A floor scrubber's front guard is an upright steel band, 3 mm thick and 70 tall, and each half of it needs a part that joins it to a support arm and keeps it from rolling over when someone puts 1,000 N on it anywhere. With x = 0 on the machine's middle and y = 0 at the steering axis, the band's inner face starts at y = -423 with a 757 mm bow, turns a 212 mm corner and runs back along x = 420 to y = -75; the arm, a 40 mm square tube cut level, lands on top at (345, -195) with a footprint of 59 x 40 mm whose long side points forward and outward at 44 degrees. The steered drive sweeps a circle of 185 mm radius about the origin, and 800 are wanted a year, for left and right.

Taken as a straight beam between the two arms, 690 mm apart, the band bends under 1,000 x 690 / 4 = 173 N m, or 70 MPa on its 3 x 70 mm section. So it can carry the foot; what it lacks is anything to stop it twisting. A horizontal plate along its inner face does that.

I cut it from 8 mm S355 by laser. The outer edge follows the band round the corner almost to its end, which gives one long weld. The plate is broadest under the arm's footprint, where the load gathers, and then narrows to a rib 27 mm deep at x = 0. There it meets its opposite number, so the two make one continuous rib across the nose.

The inner edge keeps about 330 mm from the steering axis, far outside the drive's sweep. Being flat, the same piece turned over serves the other side.

CAD program (CadQuery, mm):

```python
"""Front gusset. Spreads its arm's load round the corner, and runs on as a rib to meet the other one."""

from math import radians, sin, sqrt, tan
import cadquery as cq

THICK = 8
SHEET = 3
GUARD_HALF = 423
GUARD_Y = -426
GUARD_BOW = 760
GUARD_R = 215
GUARD_END = -75
FRONT_ARM = ((190, -45), (345, -195))


def polygon(points):
    """A closed outline through (u, v) or (u, v, corner radius), from a sharp first corner."""
    outline = cq.Workplane("XY").moveTo(*points[0])
    for a, (u, v, *r), b in zip(points, points[1:], [*points[2:], points[0]]):
        if not r:
            outline = outline.lineTo(u, v)
            continue
        p, r = cq.Vector(u, v), r[0]
        back, on = (cq.Vector(*a[:2]) - p).normalized(), (cq.Vector(*b[:2]) - p).normalized()
        half = radians(back.getSignedAngle(on)) / 2 if False else back.getAngle(on) / 2
        start, end = p + back * (r / tan(half)), p + on * (r / tan(half))
        middle = p + (back + on).normalized() * (r * (1 / sin(half) - 1))
        outline = outline.lineTo(start.x, start.y).threePointArc((middle.x, middle.y), (end.x, end.y))
    return outline.close()


def guard_outline(inset=0):
    """The front of the guard's outline from above, as a solid THICK high; its front is curved."""
    half, front, bow = GUARD_HALF - inset, GUARD_Y + inset, GUARD_BOW - inset
    corner = front + bow - sqrt(bow**2 - half**2)
    return (
        cq.Workplane("XY")
        .moveTo(-half, corner)
        .threePointArc((0, front), (half, corner))
        .lineTo(half, 0)
        .lineTo(-half, 0)
        .close()
        .extrude(THICK)
        .edges("|Z")
        .edges("<Y")
        .fillet(GUARD_R - inset)
    )


x, y = FRONT_ARM[1]
gusset = polygon(
    [
        (500, GUARD_END + 25),
        (x - 35, y + 50, 40),
        (x - 92, y - 20, 150),
        (140, GUARD_Y + 48, 150),
        (0, GUARD_Y + 30),
        (0, GUARD_Y),
        (500, GUARD_Y),
    ]
).extrude(THICK)

result = gusset.intersect(guard_outline(SHEET))
```
